Where a drone's leaning leg meets a level cross bar, this joint holds the two together. Datum: the point where their axes cross.

The leg is a tube, 19.9 mm outside with a 1.45 mm wall, that passes right through, leaning 22° from upright toward the bar's side. The bar is the same size. It starts 21 mm from the datum and has a level 3.2 mm cross hole at 33 mm. Both tubes are laminate and mustn't be dented. Another clamp on the leg begins 16 mm below the datum, measured along the leg.

A hard landing spreads the legs and pulls the bar out with about 145 N. The joint is slid on from the leg's top end and tightened once the bar is in. It sits low down, in spray and mud. Four per craft, 400 a year.

Two bores at an odd angle in one small block are awkward to mill but simple to print, and the pull is only 145 N. So it is printed in PA12, which is also gentle on the tubes.

Both bores are 20.1 mm, with lead-ins. The leg's boss is 28 mm across, and the bar's arm 25 mm square with round corners. The block ends about 9 mm below the datum along the leg, clear of the next clamp.

One 1.5 mm slit runs through the bar's side and opens both bores. Two M3 bolts close it: one at 16 mm, between leg and bar, and one at 33 mm, through the bar's cross hole. If the grip ever slips, that bolt still holds. 145 N on the arm's two walls of 2.45 × 3 mm is about 10 MPa, and on the bar's two thinner walls of 1.45 × 3 mm about 17 MPa, which is little for PA12 and for laminate.

The model, in CadQuery:

```python
"""Cross tee. Upright, about the point where bar and leg meet; it is slit through on the bar's side, and two bolts draw it shut on both tubes."""

import cadquery as cq

TUBE_D = 20
PRINT_PLAY = 0.1
SLIT = 1.5
LEAD_IN = 0.6
TAP_CLEAR = 3.2
LEG_LEAN = 22
RING_D = 26
TEE_W, TEE_END, BAR_END, TEE_SCREWS = 25, 42, 21, (16, 33)

PRINTED_BORE = TUBE_D + PRINT_PLAY


def leaned(body):
    """Tips an upright body over to the leg's lean."""
    return body.rotate((0, 0, 0), (0, 1, 0), -LEG_LEAN)


bore_r = PRINTED_BORE / 2
mouth_r = bore_r + LEAD_IN

ring = cq.Workplane("XY", origin=(0, 0, -9)).circle((RING_D + 2) / 2).extrude(32)

# The leg's bore, with a lead-in at both ends and room for the tube below
leg_bore = (
    cq.Workplane("XZ")
    .polyline([
        (0, -30),
        (mouth_r, -30),
        (mouth_r, -9),
        (bore_r, -9 + LEAD_IN),
        (bore_r, 23 - LEAD_IN),
        (mouth_r, 23),
        (0, 23),
    ])
    .close()
    .revolve(360, (0, 0, 0), (0, 1, 0))
)

# The bar's bore, with a lead-in at its mouth
bar_bore = (
    cq.Workplane("XY")
    .polyline([
        (-TEE_END, 0),
        (-TEE_END, mouth_r),
        (-TEE_END + LEAD_IN, bore_r),
        (-BAR_END, bore_r),
        (-BAR_END, 0),
    ])
    .close()
    .revolve(360, (0, 0, 0), (1, 0, 0))
)

slit = cq.Workplane("XY").box(60, SLIT, 100).translate((-30, 0, 0))

screws = (
    cq.Workplane("XZ")
    .pushPoints([(-x, 0) for x in TEE_SCREWS])
    .circle(TAP_CLEAR / 2)
    .extrude(TEE_W, both=True)
)

tee = (
    cq.Workplane("YZ")
    .workplane(offset=-6)
    .rect(TEE_W, TEE_W)
    .extrude(6 - TEE_END)
    .edges("|X")
    .fillet(9)
    .union(leaned(ring))
    .cut(leaned(leg_bore))
    .cut(bar_bore)
    .cut(leaned(slit))
    .cut(screws)
)

result = tee
```
